- A breaker puts out its arc between eleven steel plates. This part closes one side of that stack, holds the plates at their spacing, and keeps the arc off the plastic housing.
- Datum: the plates' edge toward the contacts, at the middle of the stack.
- The plates are 0.8 mm thick, at a pitch of 2.0 mm. Each has two tabs on this side, 2.5 mm wide, centred 5.75 and 14.25 mm behind the datum. The tabs' ends are spread to hold the stack together, and their heads are 0.3 mm high.
- There is 1.3 mm between the plates' edges and the housing's side wall, heads included.
- The housing's pocket is 22.8 mm along the stack. The other way it runs from 2.4 to 18.6 mm behind the datum.
- It must insulate, and stand an arc for some milliseconds without melting.
- Two serve each stack, one on either side. 3,000,000 a year.

Vulcanised fibre suits this place: it insulates, it chars beside an arc where a thermoplastic would melt, and it is tough enough for tabs to be spread against it. It comes as sheet, so the part is simply die cut, outline and slots together.

- It is 0.8 mm thick. With heads of 0.3 mm that leaves 0.2 mm to the housing's wall.
- The outline is 22.6 x 16 mm with 0.5 mm corners, 0.1 mm clear of the pocket all round.
- There are 22 slots in two rows, one slot for each tab. They are 0.9 x 2.6 mm, so a tab has 0.05 mm of play on each side and the plates keep their spacing.
- Between neighbouring slots 1.1 mm of fibre remains, and 0.85 mm beyond the last ones.
- The sheet is flat and its slots go right through, so the same piece serves both sides.

The model, in FreeCAD:

```python
"""Chute side. The origin is the middle of one face, 10.5 mm behind the datum; x runs along the stack, y away from the contacts."""

import FreeCAD as App
import Part
from FreeCAD import Vector

PLAY = 0.1
PLATES = 11
PLATE_PITCH = 2
PLATE_T = 0.8
SIDE_T = 0.8
SIDE_SIZE = (22.6, 16)
SIDE_Y = 10.5
TABS = (5.75, 14.25)
TAB_SLOT = (PLATE_T + PLAY, 2.6)
PLATE_X = [(k - (PLATES - 1) / 2) * PLATE_PITCH for k in range(PLATES)]
TAB_SLOTS = [(x, y - SIDE_Y) for x in PLATE_X for y in TABS]

side = Part.makeBox(*SIDE_SIZE, SIDE_T, Vector(-SIDE_SIZE[0] / 2, -SIDE_SIZE[1] / 2, 0))
corners = [e for e in side.Edges if e.BoundBox.ZLength > SIDE_T / 2]
side = side.makeFillet(0.5, corners)

slots = [
    Part.makeBox(*TAB_SLOT, SIDE_T + 2, Vector(x - TAB_SLOT[0] / 2, y - TAB_SLOT[1] / 2, -1))
    for x, y in TAB_SLOTS
]
side = side.cut(slots)

result = side
Part.show(result)
```
